Seventy-two of these go into one robot a year: small free rollers round the rims of its wheels. Each carries a standard 10.5 x 2 mm rubber O-ring as its tyre and spins on a fixed 1.5 mm steel pin, in a slot 3.8 mm wide and 16.6 mm across. One roller at a time may take 20 N from the floor toward its pin and 18 N along the pin, which tries to push the ring off sideways. It runs slowly, indoors, with a little grease.

The side push decides the section: the ring must sit in a groove, not on a plain rim. I turn a disc 12.8 mm across and 3 mm wide, with a groove 2 mm wide and 1 mm deep. Half of the cord is held between two 0.5 mm flanges, and the other half stands out to meet the floor.

The groove's floor is 10.8 mm across, so the ring is stretched by 3 % and grips without glue. The 3 mm width leaves 0.4 mm at each side of the slot.

The bore is 1.6 mm, a free fit on the pin, with a 0.3 mm countersink on one side to help the pin in. The floor load alone gives a bearing pressure of 20 N / (1.5 × 2.7 mm) = 5 MPa. The 18 N at the tyre also tips the roller with 18 × 7.4 = 133 N·mm, which raises the pressure at the ends of the bore to about 78 MPa, so wear there is to be tested. 6061 bar turns cleanly down to the thin flanges, and every cut lies about one axis.

The part in FreeCAD (millimetres):

```python
"""Roller."""

import FreeCAD as App
import Part
from FreeCAD import Vector

LEAD_IN = 0.3  # countersink at one end of the bore
TYRE_CORD = 2
ROLLER_D, ROLLER_W = 12.8, 3
TYRE_SEAT = 10.8  # stretches the ring by 3 %
ROLLER_BORE = 1.6  # runs greased on its pin

roller = Part.makeCylinder(ROLLER_D / 2, ROLLER_W, Vector(0, 0, -ROLLER_W / 2))

groove = Part.makeCylinder(TYRE_SEAT / 2 + TYRE_CORD, TYRE_CORD, Vector(0, 0, -TYRE_CORD / 2))
groove = groove.cut(Part.makeCylinder(TYRE_SEAT / 2, ROLLER_W, Vector(0, 0, -ROLLER_W / 2)))
roller = roller.cut(groove)

bore = Part.makeCylinder(ROLLER_BORE / 2, ROLLER_W + 2, Vector(0, 0, -ROLLER_W / 2 - 1))
countersink = Part.makeCone(
    ROLLER_BORE / 2, ROLLER_BORE / 2 + LEAD_IN, LEAD_IN, Vector(0, 0, ROLLER_W / 2 - LEAD_IN)
)
roller = roller.cut(bore).cut(countersink)

result = roller.removeSplitter()
Part.show(result)
```
